The back of a switchboard section is an opening 1,300 mm wide and 2,000 mm high, to be closed against dust by covers of which none may exceed 25 kg. From its lower left corner, shoulder screws enter the frame 20 mm from each side at heights of 200, 800, 1,200 and 1,800 mm, and at mid-width 20 mm from the bottom and from the top; their shoulders are 7.5 mm thick and 25 mm long, with 15 mm collars. The covers are earthed through these screws. Foam 9 mm thick lies on the frame and can also be laid between covers. At 40 sections a year, the fewer kinds of cover the better.

A single cover in 1.9 mm steel would weigh about 40 kg. Split across the middle, each half weighs about 20 kg. The screw pattern is symmetrical, so one part serves as the lower half and, turned upside down, as the upper one. That makes 80 a year of one kind.

Each half is a laser-cut pan, 1,292 × 993 mm, with flanges folded back 19 mm. The halves stand 6.5 mm apart, which squeezes a 9 mm strip between them.

Each has five holes: two near each side, and one in the middle of the long outer edge, where the foam would otherwise push the rim away. The holes are 11 mm, so a 7.5 mm shoulder has 1.75 mm of play each way for a frame that is slightly out of true. The collar hides the play. Powder coating finishes the cover, but a 19 mm spot round each hole is masked on the outer face: the collar must seat on bare steel to earth the cover, even when it sits 1.75 mm off centre and so needs 18.5 mm.

The part in build123d (millimetres):

```python
"""Low rear cover."""

from itertools import pairwise
from build123d import *

SHEET = 1.9  # carcass, doors, covers, mounting plates, and the partitions that carry terminals
LONG_RADIUS = 3.2  # inside the long bends of carcass, plates and rear covers; all others have one thickness
CORNER_GAP = 0.2  # between the flanges of a pan; the weld that closes it is not drawn
DOORS_HIGH = 2000
WIDTH = dict(enumerate((700, 400, 600, 300, 550, 400, 500, 300, 600, 400, 300, 300, 300, 600, 400, 300), 1))  # by column
SECTIONS = {"Incomer": (1,), "Feeder": (2, 3, 4, 5), "Drive": (6, 7, 8, 9, 10), "Starter": (11, 12, 13), "Low": (14, 15, 16)}
LENGTH = {name: sum(WIDTH[c] for c in columns) for name, columns in SECTIONS.items()}
GAP = 8
PAN = 19
REAR_JOINT, WHOLE_COVER = 6.5, 700  # a wider rear cover is in two halves, so that none weighs over 25 kg; they squeeze a strip between them
LONG_COVER = 1000  # a wider one has screws in the middle too
REAR_SCREW_X, REAR_SCREW_Z = 20, 200
REAR_VENTS, REAR_VENT_Z = {5: "Rear filter", 7: "Rear filter", 9: "Exhaust fan"}, 1850
COVER_HOLE = 11
METER_CUTOUT = 92.4
METERS = ("Digital meter", "Power meter", "Feeder meter", "Ammeter", "CT ammeter")
GRILLES = {  # across, its cutout, and the number of slats
    **dict.fromkeys(("Filter fan", "Large filter fan", "Outlet filter"), (204, 177, 14)),
    **dict.fromkeys(("Exhaust fan", "Rear filter"), (323, 292, 23)),
}
KEYPAD, LARGE_KEYPAD, KEYPAD_RIM = (58, 88), (72, 125), 4
BEZEL_CUTOUT = (284, 244)


def spread(count, pitch):
    """Evenly spaced about 0."""
    return [(k - (count - 1) / 2) * pitch for k in range(count)]


CUTOUTS = {
    **dict.fromkeys(METERS, (METER_CUTOUT, METER_CUTOUT)),
    **{name: (cutout, cutout) for name, (_, cutout, _) in GRILLES.items()},
    "Keypad": tuple(size - 2 * KEYPAD_RIM for size in KEYPAD),
    "Large keypad": tuple(size - 2 * KEYPAD_RIM for size in LARGE_KEYPAD),
    "Breaker bezel": BEZEL_CUTOUT,
}


def rear_screw_heights(wide, high):
    middle = spread(2, 2 * REAR_SCREW_Z) if wide > WHOLE_COVER else [0]
    return REAR_SCREW_Z, *[high / 2 + z for z in middle], high - REAR_SCREW_Z


def rear_screws(x0, x1, high):
    middle = [((x0 + x1) / 2, z) for z in (REAR_SCREW_X, high - REAR_SCREW_X) if x1 - x0 > LONG_COVER]
    return [(x, z) for x in (x0 + REAR_SCREW_X, x1 - REAR_SCREW_X) for z in rear_screw_heights(x1 - x0, high)] + middle


def face_on(y):
    """Plane parallel to the doors; it takes (x, z)."""
    return Plane.XZ.offset(-y)


def side_on(x):
    """Plane parallel to the walls; it takes (y, z)."""
    return Plane.YZ.offset(x)


def level(z):
    return Plane.XY.offset(z)


def rectangles(plane, wide, high, at=((0, 0),), radius=0):
    with BuildSketch(plane) as sketch:
        with Locations(*at):
            RectangleRounded(wide, high, radius) if radius else Rectangle(wide, high)
    return sketch.sketch


def spans(plane, *limits, radius=0):
    """Rectangles by their limits (u0, u1, v0, v1)."""
    with BuildSketch(plane) as sketch:
        for u0, u1, v0, v1 in limits:
            with Locations((u0, v0)):
                Rectangle(u1 - u0, v1 - v0, align=Align.MIN)
        if radius:
            fillet(sketch.vertices(), radius)
    return sketch.sketch


def circles(plane, diameter, at=((0, 0),)):
    with BuildSketch(plane) as sketch:
        with Locations(*at):
            Circle(diameter / 2)
    return sketch.sketch


def folded(plane, line, thick=SHEET, radius=None):
    """Section of a sheet with one face on the line and its metal to the left of it."""
    points, radius = [Vector(point) for point in line], radius or thick
    normals = [(b - a).normalized().rotate(Axis.Z, 90) for a, b in pairwise(points)]
    others = [p + (m + n) * (thick / (1 + m.dot(n))) for p, m, n in zip(points, [normals[0], *normals], [*normals, normals[-1]])]
    with BuildSketch(plane) as section:
        Polygon(*points, *reversed(others), align=None)
        for point, other, (m, n) in zip(points[1:], others[1:], pairwise(normals)):
            outer, inner = (point, other) if m.cross(n).Z > 0 else (other, point)
            fillet(section.vertices().sort_by_distance(inner)[0], radius)
            fillet(section.vertices().sort_by_distance(outer)[0], radius + thick)
    return section.sketch


def pan(x0, x1, z0, z1, deep, radius):
    """A sheet on y = 0 with four flanges folded back."""
    bend, end = radius + SHEET, SHEET + CORNER_GAP
    with BuildPart() as part:
        extrude(folded(level(z0 + bend), [(x0, deep), (x0, 0), (x1, 0), (x1, deep)], radius=radius), z1 - z0 - 2 * bend)
        extrude(folded(side_on(x0 + bend), [(deep, z1), (0, z1), (0, z0), (deep, z0)], radius=radius), x1 - x0 - 2 * bend)
        flanges = [(x, x + SHEET, z0 + end, z1 - end) for x in (x0, x1 - SHEET)] + [(x0 + end, x1 - end, z, z + SHEET) for z in (z0, z1 - SHEET)]
        extrude(spans(face_on(deep), *flanges), deep - bend)  # the flanges close up at the corners
    return part.part


wide = LENGTH["Low"]
high = DOORS_HIGH
vented = ()

top = (high - REAR_JOINT) / 2 if wide > WHOLE_COVER else high - GAP / 2
with BuildPart() as part:
    add(pan(GAP / 2, wide - GAP / 2, GAP / 2, top, PAN, LONG_RADIUS))
    extrude(circles(face_on(0), COVER_HOLE, [(x, z) for x, z in rear_screws(0, wide, high) if z < top]), -SHEET, mode=Mode.SUBTRACT)
    if vented:
        x = sum(WIDTH[c] for c in vented) - WIDTH[vented[-1]] / 2
        extrude(rectangles(face_on(0), *CUTOUTS[REAR_VENTS[vented[-1]]], [(x, high - REAR_VENT_Z)]), -SHEET, mode=Mode.SUBTRACT)

result = part.part
```
